- A skirt on the right side of a pool cleaner. It widens the area under suction, and must fold up by 30° when it meets a step or wall.
- Datum: x from the cleaner's centre plane, negative to the right; y rearward; z from the floor.
- Hangs on a pod whose side face is at x = −90.6. As the cleaner walks, the pod rocks by 3.06° each way about a crosswise axis at y = 0, z = 32. Two hooks, each 4.5 mm wide, stand at y = −12 and 37.5. Their throats are 5.2 mm wide with their floor at z = 16.4, and hold a hinge line at x = −93.2, z = 19. Above it a lip narrows each throat to 3.6 mm; behind each hook a window 6.4 mm wide opens the pod's side.
- A peg 4.6 mm in diameter stands out 7.5 mm at y = 48.5, z = 26.5. It goes in last, and ends the fold.
- Nothing may pass x = −200.
- The cleaner settles by 2.6 mm in use, and the skirt should then just clear the floor.
- It rubs on rough plaster, in sun and chlorine; the owner must be able to see when it is worn.
- Needed: 20,000 a year.

Rough plaster would crack or file away a hard skirt, so the wing is moulded in polyurethane, which takes abrasion and bends. It is a hollow dome with walls of about 2.5 mm, open below. It reaches x = −175.2 and is about 124 mm long at the pod.

The lower edge is lowest at y = 0, at z = 3.2. In use the whole wing sinks by 0.2 mm, until the bar lies on the floor of the throats, and the cleaner settles by 2.6 mm; 0.4 mm remains. A level edge would drag, as the rocking pod would dip its rear end by 3.8 mm, 3.4 mm more than that gap. So the edge rises by 1 mm in 18 toward both ends, to z = 7.4 at the rear, where the end slants up to the hinge. The pod tilts by 1 in 18.7, so at least 0.4 mm remains as it rocks. With the pod level that leaves a gap of 4.6 mm at the rear, so the suction under the wing is still to be measured.

Two heels bear on the pod and hold the wing at that height. The bar can shift outward by 0.2 mm in its hooks, and the heels bear only 6.5 mm below it. If they merely met the pod with the bar midway, the tip, 82 mm out, would sag by 2.5 mm. So they are drawn 0.2 mm past the pod's side face, to x = −90.4, and the wing comes level when its load has drawn the bar outward.

The hinge is a round bar of 4.8 mm, moulded in. At each hook a slot 5.3 mm wide leaves only the bar to cross it, so the wing swings freely. When the peg is out, a pull squeezes the soft bar past the lips of the hooks, and the wing lifts off. A dimple receives the peg's tip at 30°, where the fold ends.

Raised lines stand on the outer tip, half a millimetre high in the middle and over a millimetre at the ends of the long one. They show the wear, and so stand low: on a face that leans back, neither floor nor wall would rub lines 7.3 mm above the lower edge until that much was gone. The middle of the long line starts 2 mm above the edge. The sloping edge meets the line's rear end first, and the wing is worn out when it reaches the middle.

CAD program (FreeCAD, mm):

```python
"""Right wing."""

import math
import FreeCAD as App
import Part
from FreeCAD import Vector

WALL = 2.5
POD_X = 74.8
POD_HALF = 15.8
HOOK_Y = (-12, 37.5)
HOOK_W = 4.5
PEG_AT = (48.5, 26.5)
SPAN, WING_Y, WING_Z, WING_FOLD = 351.6, 16.5, 3, 30
WING_HINGE, WING_BAR = (93.2, 19), 4.8
WING_RIM = [(88, 66), (112, 57), (136, 48), (158, 35), (171.5, 18.5), (SPAN / 2, 0)]
WING_TOP = [(88, 61), (112, 52), (134, 43.5), (153, 31.5), (165.3, 16.5), (169.3, 0)]
WING_RIDGE, WING_FALL = (112, 26), 10.3


def polar(r, angle, about=(0, 0)):
    return about[0] + r * math.cos(math.radians(angle)), about[1] + r * math.sin(math.radians(angle))


def tan(angle):
    return math.tan(math.radians(angle))


def bearing_of(a, b):
    return math.degrees(math.atan2(b[1] - a[1], b[0] - a[0]))


def prism(points, y0, y1):
    """A straight block with its outline in (x, z), from y0 to y1."""
    corners = [Vector(x, y0, z) for x, z in points]
    return Part.Face(Part.makePolygon(corners + corners[:1])).extrude(Vector(0, y1 - y0, 0))


WING_LIP = [(WING_HINGE[0], WING_HINGE[1]), (93.8, 10.5), (118, WING_Z)]  # the lower edge of its ends, (x, z)


def wing_body(inset=0.0):
    """A crowned top inside a sloping skirt, which falls toward the hinge at its inner side."""
    def section(rows, height, inward):
        side = [(x - inward * (k / 5) ** 2.5, max(half - inward * (1 - (k / 5) ** 4), 0)) for k, (x, half) in enumerate(rows)]
        points = [Vector(x, WING_Y + way * half, height(x)) for way, part in ((-1, side), (1, side[-2::-1])) for x, half in part]
        curve = Part.BSplineCurve()
        curve.interpolate(Points=points, Parameters=[0.0, 25.0, 50.0, 74.0, 94.0, 111.0, 128.0, 148.0, 172.0, 197.0, 222.0])
        return Part.Wire([curve.toShape(), Part.LineSegment(points[-1], points[0]).toShape()])

    def top(x):
        return WING_RIDGE[1] - (x - WING_RIDGE[0]) * tan(WING_FALL) - inset

    body = Part.makeLoft([section(WING_RIM, lambda x: WING_Z - 0.2 * inset, inset), section(WING_TOP, top, inset * 0.7)], True, True)
    crown = (WING_HINGE[0] - 0.6, WING_HINGE[1] + WING_BAR / 2 - 0.3 - inset)
    body = body.cut(prism([(80, 0), (crown[0] - inset, 0), (crown[0] - inset, crown[1]), (WING_RIDGE[0] + 9, WING_RIDGE[1] + 2.5 - inset), (WING_RIDGE[0] + 9, 40), (80, 40)], -100, 100)).removeSplitter()
    if not inset:
        body = body.makeFillet(1.5, [e for e in body.Edges if e.BoundBox.ZMin > 12])
    return body


def make_left_wing():
    hx, hz = WING_HINGE
    wing = wing_body().cut(wing_body(WALL))
    wing = wing.cut(prism([(80, 0), (WING_LIP[2][0], 0), *WING_LIP[::-1], (80, hz)], -100, 100))

    # The lower edge rises by 1 in 18 toward both ends, a little more than the pod rocks, so that neither end drags
    corners = [Vector(80, y, z) for y, z in [(-90, 0), (90, 0), (90, 8.2), (0, 3.2), (-90, 8.2), (-90, 0)]]
    wing = wing.cut(Part.Face(Part.makePolygon(corners)).extrude(Vector(100, 0, 0)))

    # Only the round bar crosses the slots for the hooks
    cheek = POD_X + POD_HALF
    for y in HOOK_Y:
        slot = Part.makeBox(hx + 12.5 - (cheek - 1), HOOK_W + 0.8, 15, Vector(cheek - 1, y - HOOK_W / 2 - 0.4, 15))
        slot = slot.makeFillet(0.6, [e for e in slot.Edges if e.BoundBox.ZLength > 1])
        wing = wing.cut(slot)
    bar = Part.makeCylinder(WING_BAR / 2, 120, Vector(hx, WING_Y - 60, hz), Vector(0, 1, 0))
    wing = wing.fuse(bar).removeSplitter()

    # Heels that bear on the pod and keep the wing off the floor: 0.2 longer, as the load draws the bar so far outward in its hooks
    for y in (HOOK_Y[0] - 12, HOOK_Y[1] + 22):
        heel = prism([(cheek - 0.2, 12.5), (hx + 1, 12.5), (hx + 12, 22.5), (hx, hz + 1), (cheek - 0.2, 14.5)], y - 1.2, y + 1.2)
        wing = wing.fuse(heel).removeSplitter()

    # The peg's tip lies in this dimple at the end of the fold
    peg = (cheek + 5.4, PEG_AT[1] + 0.3)
    x, z = polar(math.dist(WING_HINGE, peg), bearing_of(WING_HINGE, peg) - WING_FOLD, WING_HINGE)
    wing = wing.cut(Part.makeSphere(2.6, Vector(x, PEG_AT[0], z)))

    # Wear mark: three short lines over a long one, whose middle starts 2 above the lower edge
    rise = WING_RIDGE[1] - (WING_TOP[-1][0] - WING_RIDGE[0]) * tan(WING_FALL) - WING_Z
    run = SPAN / 2 - WING_TOP[-1][0]
    tip = App.Placement(Vector(SPAN / 2, WING_Y, WING_Z), App.Rotation(Vector(0, 1, 0), Vector(-run, 0, rise), Vector(rise, 0, run), "ZXY"))
    marks = [Part.makeBox(1.4, 4.3, 2, Vector(u - 0.7, 4.3, -1.5)) for u in (-5.5, 0, 5.5)]
    marks.append(Part.makeBox(17, 1.2, 2.25, Vector(-8.5, 3.5, -1.8)))
    for mark in marks:
        wing = wing.fuse(mark.transformed(tip.toMatrix()))
    return wing.removeSplitter()


wing = make_left_wing()

result = wing.mirror(Vector(0, 0, 0), Vector(1, 0, 0))
Part.show(result)
```
